Two links of a robot arm are clamped together by radial screws, and the seam between them must be closed against coolant mist. It doesn't turn. Heights are from the plane of the screws.

- The inner link's nose is Ø110.8 and ends at 6 mm, with a 0.5 mm chamfer. The screws' countersinks reach 3.85 mm either way.
- The outer link has a lip with its face at 3.9 mm, from 58 to 60 mm radius. Behind it a groove is open down to the nose, as far as 6.5 mm.
- A second ring, also of NBR, fills the seam from the nose's shoulder at -3.9 mm up to 1.3 mm and backs this one up.
- It is fitted after the links are closed, over a Ø120 body, and may stand 1 mm proud of that.
- 0 to 40 °C, oil and coolant; 2,000 a year.

The ring has to seal twice: on the nose beyond the screws, and against the lip. It is compression moulded in NBR, which bears oil and stretches by the 10% needed to pass the Ø120 body.

Its bore is Ø108.6 when free, so on the nose it stays stretched by 2% and grips without glue. A tapered sleeve reaches to 5.4 mm. It seals on the strip of nose between the countersinks and the chamfer, and it is caught under the lip: 2.4 mm thick at its root, in a gap of 2.6 mm.

The outer part is 5.2 mm thick and runs from 1.3 to 4.4 mm. As drawn, the lip's face at 3.9 mm sinks 0.5 mm into it. The second ring, which holds it from behind, is rubber too and 5.2 mm wide, so the two share that over 8.3 mm. Stretched on the nose they are 1% lower, which takes 0.08 mm. Of the 0.42 mm left, this one is squeezed by 0.16 mm of its 3.1 mm, or 5%.

Mist brings no pressure that could lift it, but moulding can use the squeeze up: a common ±0.25 mm on each ring's height takes 0.5 mm, and the ring could miss the lip. The drawings must hold both heights to ±0.15 mm. That takes 0.3 mm and the cold at 0 °C another 0.02 mm, so 0.1 mm is left at the least to keep the ring on the lip.

The part in build123d (millimetres):

```python
"""Large seam ring. The grey ring of a fixed seam, squeezed between its keeper and the link's lip, under which its sleeve is caught."""

import math
from types import SimpleNamespace as Sizes
from build123d import *

SEAM, NARROW_RING = 7.8, 2.6  # from a nose's shoulder to the lip or mouth opposite: a white keeper ring and a grey seal; the keeper is the narrow one where the seam turns
RING_STRETCH, RING_WALL, RING_SQUEEZE = 1.1, 5.2, 0.5  # a side, which is 2 to 3.6%, of which moulding and 40 K take 1.2; how far a link's lip sinks into its ring
RING_SLEEVE = (1.2, 5.4)
NOSE_STEP = 4.6  # nose below the skin
GEAR_FACE = 4
PLATE = 3
CUP_FLANGE = 4
CUP_FLOOR = 6
BEARING_WIDTH = 7
CAM_FROM = 8
STAR = 1.9
CLUTCH_ROOM = 2.7
CLUTCH_WASHER = 0.76
CLUTCH_FLOAT = 0.4
MOTOR_RING, JOINT_RING, ENCODER_GAP = 2, 5.5, 1.45  # widths of the encoder rings; ring to board, the 0.9 reader chip included
POST = 13
BOARD = 1.6
EYE_DROP = 3
EYE_WALL = 1.6
CAP_POST = 6
ARM_KIT = Sizes(name="Arm", tube=9, tube_bore=7.5, tube_end=8.5, bore=9.75, journal=15, shoulder=16.5, bearing=21, races=(17.1, 18.9), track=14, seal=19, seal_width=5, sleeve=10, tube_seal=13,
                cam=13, hub=10, key=(3, 8), nut=17, wave=(17.5, 0.5), flats=13, star=(17.6, 20.6), collar=23.8, ring_bore=11, ring=17.25, reader=13.5,
                post=31, board=41.5, plug=34, bridge=27.5, notch=33, lead_notch=27, lead_hole=7, bundle=5.2)


def drive(**given):
    """A joint size: the given sizes, and the levels along its axis that follow from them."""
    j = Sizes(**given)
    j.brim = GEAR_FACE + j.gear_length
    j.ledge = j.brim + PLATE + CUP_FLANGE
    j.front_bearing = j.brim + 1
    j.stack_from = j.front_bearing + BEARING_WIDTH + 4
    j.stack_to = j.stack_from + j.stack
    j.floor = j.stack_to + j.winding + 1
    j.back = j.floor + CUP_FLOOR
    j.board = j.back + POST
    j.star = j.floor + BEARING_WIDTH + CLUTCH_ROOM + CLUTCH_WASHER
    j.flats = j.star - CLUTCH_WASHER - CLUTCH_FLOAT - 0.1
    j.collar_floor = j.star - CLUTCH_FLOAT - 0.5
    j.nut = j.star + STAR + CLUTCH_WASHER
    j.motor_ring = j.board - ENCODER_GAP - MOTOR_RING
    j.joint_ring = j.board + BOARD + ENCODER_GAP
    j.tube_to = j.joint_ring + JOINT_RING
    j.eye = j.board + BOARD + j.rise + EYE_WALL
    j.bracket = j.board + BOARD + j.rise + EYE_DROP
    j.cap_seat = j.eye + CAP_POST
    j.hub_from = CAM_FROM + j.cam_width
    j.hub_to = j.hub_from + j.kit.hub
    j.track = j.hub_to + 2.5 * (j.kit.track - j.kit.cam)  # the end of the seal's lead-in
    return j


LARGE = drive(name="Large", shell="Large", r=60, cross=65, neck=73, neck_r=60, blend=(6, 1, 90), rim=40, slant=24, top=73, top_tilt=8, top_r=46, top_shift=3, bevel=42,
              size=25, ratio=120, gear=55, gear_length=34, gear_circle=51, gear_screws=(12, 4, 40), ring_from=14, spline=42.5, spline_length=13.5, pilot=33.5, flex=31.5, flex_pilot=43,
              out_circle=38.5, out_screws=(16, 4, 12), cam_width=9, brim_seal=(91.7, 1.8), pilot_seal=1.2, ledge_depth=10,
              stator=42.5, air=31.5, rotor=25.5, stack=23, winding=5.5, bare=2.2, cup=46.5, leads=36.5, clutch=(0.5, 3, 4), clutch_load=256, rise=20, kit=ARM_KIT)
LINK_LIP = 2


def corners(outside, inside):
    """The closed outline of a turned piece. Both sides are (r, z) with z rising; a third number chamfers that corner."""
    ring, points = [*outside, *reversed(inside)], []
    for before, (r, z, *edge), after in zip(ring[-1:] + ring, ring, ring[1:] + ring[:1]):
        for other in (before, after) if edge else ():
            share = edge[0] / math.dist((r, z), other[:2])
            points.append((r + (other[0] - r) * share, z + (other[1] - z) * share))
        if not edge:
            points.append((r, z))
    return points


def section(outside, inside):
    """The half section of a turned piece, as a sketch on XZ."""
    with BuildSketch(Plane.XZ) as half:
        Polygon(*corners(outside, inside), align=None)
    return half.sketch


def rubber_ring(r, outside, *lead):
    """A ring that is stretched onto a nose, drawn free. outside: (wall, z) from its first face to its last; lead: a chamfer at both ends of its bore."""
    inner = r - NOSE_STEP - RING_STRETCH
    with BuildPart() as ring:
        revolve(section([(inner + wall, z) for wall, z in outside], [(inner, outside[0][1], *lead), (inner, outside[-1][1], *lead)]), Axis.Z)
    return ring.part


r = LARGE.r

face = SEAM / 2 + RING_SQUEEZE

result = rubber_ring(r, [(RING_WALL, SEAM / 2 - NARROW_RING), (RING_WALL, face), (NOSE_STEP - LINK_LIP - 0.2, face), RING_SLEEVE])
```
